- In the middle of a robot's upper arm, two hollow halves face each other 7 mm apart. This part joins them into one stiff link.
- Datum: the mid-plane between them.
- Each half has a socket of 94 mm bore, 22 mm deep, starting 3.5 mm from the mid-plane. It is 104 mm across outside.
- Sixteen M3 countersunk screws enter each half radially, 8 mm from the mid-plane. Their tips reach a radius of 43 mm.
- A polished ring, 9 mm wide and held by peelable tape, lies in a groove round the end of each half. It covers the screws, seals their heads and brings the half up to its 104 mm.
- The 7 mm between the halves stays visible, flush with them.
- Wires with their plugs are drawn through.
- Bending up to 204 N m.
- Splashes must not enter at the joint (IP54). Technicians take it apart now and then, so no glue.
- Yearly need: 150.

Two spigots and a collar on one axis make a turning job. Thick 6061-T6 tube is turned and tapped, and the collar's rim alone is powder coated. Spigots, grooves, threads and the collar's side faces are masked: a coat is 0.06 to 0.1 mm thick, and the spigots have only 0.02 mm of play.

The spigots are 93.98 mm across, 0.02 mm under the sockets, and fill their 22 mm of depth. That length keeps the halves in line. The collar is 7 mm wide and 104 mm across, flush with its neighbours.

An 84 mm bore leaves a wall of 5 mm. The screw tips stop at 43 mm radius, 1 mm inside the wall, so no point sticks out where wires are drawn through. About 4 mm of thread holds each M3. Under 204 N m the most loaded screw of a row sees 4 × 204 ÷ (16 × 0.094) = 540 N.

Beside the collar each spigot has a groove 0.8 mm deep for an O-ring of 1 mm cord. It is squeezed by about 20 % and seals the gap beside the collar dry, so the link can be parted again. The screw holes lie further in and go right through the wall; there the taped rings over the screw heads keep splashes out.

The part in build123d (millimetres):

```python
"""Upper arm coupling."""

import math
from typing import NamedTuple
from build123d import *

UPPER_ARM, FOREARM = 430, 400  # from axis to axis
CLOSE = 0.02
SHEET, THICK_SHEET, STRIP, BOARD = 1.52, 3.04, 0.76, 1.6
BAND_SQUEEZE = 0.5
SEAM_FOAM_W = 2.6
PITCH = {2: 0.4, 2.5: 0.45, 3: 0.5, 4: 0.7, 5: 0.8, 6: 1, 8: 0.5, 20: 1.5}  # M8 and M20 are fine threads, for the robot's cable sockets
ELBOW_X = 89
RING_GAP = 7
RING_SCREW = 4.5
SPLICE_CORD, SPLICE_GLAND, SPLICE_GROOVE = 1, 0.8, (0.7, 2)  # the O-rings of a coupling, from its collar
CAP_SLANT = 6
LIP_H = 3
PILLAR_LOW = 18
PILLAR_SHORT = 8
SLEEVE_FLANGE = 4
BEND_R = 3.5
MOTOR_LEAD_ANGLE = 96
BRAKE_LEAD_ANGLE = 36
RING_DISC = 2
RING_NOSE = 6
MOTOR_READER_H = 3.5
READER_GAP = 0.5
SLEEVE_RELIEF = 0.4


class Large:
    """Base, shoulder and elbow. z runs from the output face to the cap, x along the neck."""
    name = "Large"
    r, belly, length, top, cap_edge, seam = 59.5, 61.5, 132, 169, 12, 4
    neck_z, neck_x, blend = 69, 82, 8
    # the inside of the housing
    mouth, room, ledge, neck_wall, neck_plate, neck_floor, window = 111, 112, (55, 63), 4.5, 11, 38, (52, 65, 109)
    # faces that couple
    pilot, pilot_h, dowel = 70, 3, 4
    circle, count, phase, screw, coupling_length, ledge_length, ledge_hole = 102, 10, 18, 4, 35, 20, 4.5
    link_circle, link_count, link_screw, link_length = 84, 8, 5, 20
    hold_angle, hold_screw, hold_length, lug_dowel = -8, 3, 25, (5, 14)
    # output flange and cable tube
    hub, flange, rim_pilot, grease_r = 110.4, 10, 12, 24
    tube, tube_seat, tube_bore, tube_fit = 19, 18, 15, 0.06
    tube_bearing_name, tube_bearing = "ball bearing 6703-2Z 17 x 23 x 4", (17, 23, 4)
    # strain wave gear and crossed roller bearing
    gear_size, gear, hat, cup, cam = 25, 110, 14, (61, 62.4), (35, 46)
    race, outer_top, inner, spline, spline_top = 88, 27, (66, 15, 33), 85, 47
    spline_circle, spline_count, spline_length, spline_thread, puller_circle = 77, 16, 30, 10.5, 38
    rim_ring, spline_ring = (91, 1), (68, 1)  # bore and cord of the O-rings round the grease
    # gear plate, sleeve, motor and shaft
    sleeve, lug_z, notch, sleeve_screw_angle = 92, 43, (12, 1.5, 3.5), 133.5
    stator, air_gap, stack, end_turns, rotor_seat, shrink_fit = 85, (52, 53.4), (65, 88), 4, 38, 0.1
    bearing_name, bearing, bearing_z, back, lead_hole = "ball bearing 6806-2Z C3 30 x 42 x 7", (30, 42, 7), 53, (93, 103), 7
    shaft_bore, shaft_end, shaft_drive, shaft_flats, shoulder, clip = 20, 25, 28, 26, 33, (23.9, 1.2, 31)
    seal_section, seal_w = 3.5, 4
    # brake, encoders and board
    brake, brake_h, brake_ear, pillar_r, cap_pillar, encoder = 67, 14.5, 3, 38, 16, 49
    board_r, board_flat, board_hole, grommet, bundle = 48, 45, 12, 10, 4.7
    plugs = {"J1": (38, 13), "J2": (38, 159), "J3": (40, MOTOR_LEAD_ANGLE), "J4": (43, BRAKE_LEAD_ANGLE), "J5": (43, 227), "J6": (43, 253),
             "J7": (35, -11), "J8": (38, 135)}
    plug_h = {"J1": 9, "J2": 9, "J3": 16.5, "J7": 16.5, "J8": 16.5}
    leads = {"motor": 95, "brake": 60, "motor encoder": 60, "output encoder": 55, "J1": 55, "J2": 50, "J7": 65, "J8": 51}  # free lengths
    lead_pitch, rated, peak = 2.1, 140, 204  # the gear's limits on mean and on repeated torque; the motor gives 142 through it, at 75 %
    motor, motor_wire, motor_amps, brake_torque, brake_amps = "1.9 Nm 600 W", "AWG16 PTFE", 11.5, 2, 0.2
    grams = dict(flexspline=135, spline=270, cam=170, outer=330, inner=330, stator=520, rotor=170, bearing=12, tube_bearing=2, brake=260, disc=40, ring=18)


class Small:
    """The three wrist joints, in the same frame."""
    name = "Small"
    r, belly, length, top, cap_edge, seam = 39.5, 42.5, 104, 129, 8, 3
    neck_z, neck_x, blend = 59, 58, 12
    # the inside of the housing
    mouth, room, ledge, neck_wall, neck_plate, neck_floor, window = 71, 72, (43, 49), 4.2, 9, 27, (34, 51, 84)
    # faces that couple
    pilot, pilot_h, dowel = 40, 2.5, 3
    circle, count, phase, screw, coupling_length, ledge_length, ledge_hole = 64, 8, 0, 3, 30, 16, 3.6
    link_circle, link_count, link_screw, link_length = 50, 6, 4, 16
    hold_angle, hold_screw, hold_length, lug_dowel = 10, 2.5, 20, (4, 10)
    # output flange and cable tube
    hub, flange, rim_pilot, grease_r = 70.6, 7, 8.6, 13.5
    tube, tube_seat, tube_bore, tube_fit = 10.5, 10, 8, 0.04
    tube_bearing_name, tube_bearing = "ball bearing 6700-2Z 10 x 15 x 4", (10, 15, 4)
    # strain wave gear and crossed roller bearing
    gear_size, gear, hat, cup, cam = 14, 70, 10.2, (34.8, 35.6), (27.5, 34.5)
    race, outer_top, inner, spline, spline_top = 53, 22, (37, 11, 26), 50, 35.5
    spline_circle, spline_count, spline_length, spline_thread, puller_circle = 44, 8, 20, 6, 21
    rim_ring, spline_ring = (56, 1), (38, 0.6)  # bore and cord of the O-rings round the grease
    # gear plate, sleeve, motor and shaft
    sleeve, lug_z, notch, sleeve_screw_angle = 57, 33, (8, -5, -1), 147.5
    stator, air_gap, stack, end_turns, rotor_seat, shrink_fit = 50, (30, 31), (50, 58), 4, 22, 0.08
    bearing_name, bearing, bearing_z, back, lead_hole = "ball bearing 6803-2Z C3 17 x 26 x 5", (17, 26, 5), 40, (63, 70.5), 5
    shaft_bore, shaft_end, shaft_drive, shaft_flats, shoulder, clip = 11.5, 14, 16, 14.6, 19.5, (13.4, 1, 18)
    seal_section, seal_w = 3, 3
    # brake, encoders and board
    brake, brake_h, brake_ear, pillar_r, cap_pillar, encoder = 36.5, 13, 1.5, 21.5, 12, 32
    board_r, board_flat, board_hole, grommet, bundle = 31.5, 27, 10, 8, 4
    plugs = {"J1": (21, -3), "J2": (25, 142), "J3": (25.5, MOTOR_LEAD_ANGLE), "J4": (26.5, BRAKE_LEAD_ANGLE), "J5": (26.5, 224), "J6": (26.5, 256)}
    plug_h = {"J1": 9, "J2": 9, "J3": 9.8}
    leads = {"motor": 76, "brake": 60, "motor encoder": 50, "output encoder": 45, "J1": 47, "J2": 35}  # free lengths
    lead_pitch, rated, peak = 1.2, 14, 28
    motor, motor_wire, motor_amps, brake_torque, brake_amps = "0.3 Nm 95 W", "AWG22 PTFE", 2.5, 0.3, 0.1
    grams = dict(flexspline=48, spline=65, cam=35, outer=140, inner=120, stator=70, rotor=20, bearing=4, tube_bearing=1, brake=75, disc=10, ring=8)


class UpperArm:
    """A link: two like cones and a coupling, whose collar is the land between the polished rings."""
    name, joint, waist = "Upper arm", Large, 104
    length = UPPER_ARM - 2 * Large.neck_x
    wall, flange, bore, socket, socket_h, coupling_bore, count = 4, 10, 62, 94, 22, 84, 16


class Forearm:
    name, joint, waist = "Forearm", Small, 67
    length = FOREARM - ELBOW_X - Small.neck_x
    wall, flange, bore, socket, socket_h, coupling_bore, count = 3.5, 8, 35, 58, 18, 48, 10


for size in (Large, Small):  # heights that follow from the sizes above
    size.recess = 1
    size.lip_seat = size.room / 2 + 1.2
    size.lip_z = size.length - LIP_H - math.ceil(size.r * math.tan(math.radians(CAP_SLANT)))
    size.band_w = size.seam - BAND_SQUEEZE
    size.seal_z = size.flange + 1
    size.wall_top = size.bearing_z + size.bearing[2]
    size.lug_top = size.ledge[0] - SLEEVE_FLANGE
    size.deck = size.lug_top + size.pilot_h
    size.register = size.stator + 1
    size.dowel_depth = (size.lug_dowel[1] - SLEEVE_FLANGE) / 2
    size.encoder_z = size.back[1] + size.brake_ear + PILLAR_LOW
    size.ring_z = size.encoder_z - MOTOR_READER_H - READER_GAP - RING_DISC
    size.encoder_top = size.encoder_z + THICK_SHEET
    size.board_z = size.encoder_top + PILLAR_SHORT
    size.guard_z = size.board_z + BOARD + PILLAR_SHORT
    size.cap_seat = size.guard_z + SHEET + size.cap_pillar
    size.tube_z = (size.recess + 1, size.encoder_z + size.tube_bearing[2] + RING_NOSE)
    size.barrel_r = (size.sleeve - SLEEVE_RELIEF) / 2
    size.foam_r = size.hub / 2 + SEAM_FOAM_W
    size.reader_r = size.encoder / 2 + 1
    size.back_h = size.back[1] - size.back[0]
    size.encoder_plate_r = size.sleeve / 2 - 1
    size.bend_x = size.encoder_plate_r - THICK_SHEET - BEND_R
for link in (UpperArm, Forearm):
    link.half = (link.length - RING_GAP) / 2
    link.groove_r = link.waist / 2 - STRIP
    link.o_ring = (link.socket - 2 * SPLICE_GLAND, SPLICE_CORD)


def angles(count, phase=0):
    return [phase + k * 360 / count for k in range(count)]


def radial(r, turns, z):
    """Places that look outward from the axis."""
    return [Rot(0, 0, a) * Pos(r, 0, z) * Rot(0, 90, 0) for a in turns]


class Holes(NamedTuple):
    """Like holes; each place lies at a mouth and looks out of it. kind: drill, flat, tap or ream. depth: of the full size."""
    name: str
    places: list
    d: float
    depth: float
    kind: str = "drill"
    through: bool = True
    sink: float = 0

    @property
    def drill(self):
        return round(self.d - {"tap": PITCH.get(self.d, 0), "ream": 0.2}.get(self.kind, 0), 2)

    @property
    def drilled(self):
        """The depth of the drill's full diameter in a blind hole."""
        return self.depth + {"tap": 2 * PITCH.get(self.d, 0), "ream": 0.7}.get(self.kind, 0)


def drill(*patterns):
    """Cuts holes in the part that is being built."""
    for h in patterns:
        r, core, above = h.d / 2, h.drill / 2, 12 if h.kind == "flat" else 0
        mouth = [(0, 0.2), (h.sink / 2 + 0.2, 0.2), (r, r - h.sink / 2)] if h.sink else [(0, above), (r, above)]
        if h.through or h.kind == "flat":
            floor = [(r, -h.depth), (0, -h.depth)]
        else:
            floor = [(r, -h.depth), (core, -h.depth), (core, -h.drilled), (0, -h.drilled - core * math.tan(math.radians(20)))]
        cutter = Solid.revolve(Plane.XZ * section(*mouth, *floor), 360, Axis.Z)
        add([place * cutter for place in h.places], mode=Mode.SUBTRACT)


def section(*corners):
    """A half section through corners (r, z); a third number chamfers that corner."""
    points = []
    for before, here, after in zip(corners[-1:] + corners[:-1], corners, corners[1:] + corners[:1]):
        p = Vector(here[:2])
        points += [p + (Vector(q[:2]) - p).normalized() * here[2] for q in (before, after)] if len(here) > 2 else [p]
    return Face(Wire.make_polygon(points))


def turned(half, *patterns):
    """A half section revolved about z, with its holes."""
    with BuildPart() as part:
        revolve(Plane.XZ * half, Axis.Z)
        drill(*patterns)
    return part.part


def coupling_section(k):
    spigot, collar, end = (k.socket - CLOSE) / 2, RING_GAP / 2, RING_GAP / 2 + k.socket_h
    root, (near, far) = k.socket / 2 - SPLICE_GLAND, (collar + z for z in SPLICE_GROOVE)
    half = [(k.waist / 2, collar), (spigot, collar), (spigot, near), (root, near), (root, far), (spigot, far), (spigot, end, 1), (k.coupling_bore / 2, end, 1)]
    return section(*((r, -z, *chamfer) for r, z, *chamfer in half[::-1]), *half)


def coupling_holes(k):
    rows = [p for way in (-1, 1) for p in radial(k.socket / 2, angles(k.count), way * (RING_GAP / 2 + RING_SCREW))]
    return [Holes("ring screw threads", rows, 3, 6, "tap")]


result = turned(coupling_section(UpperArm), *coupling_holes(UpperArm))
```
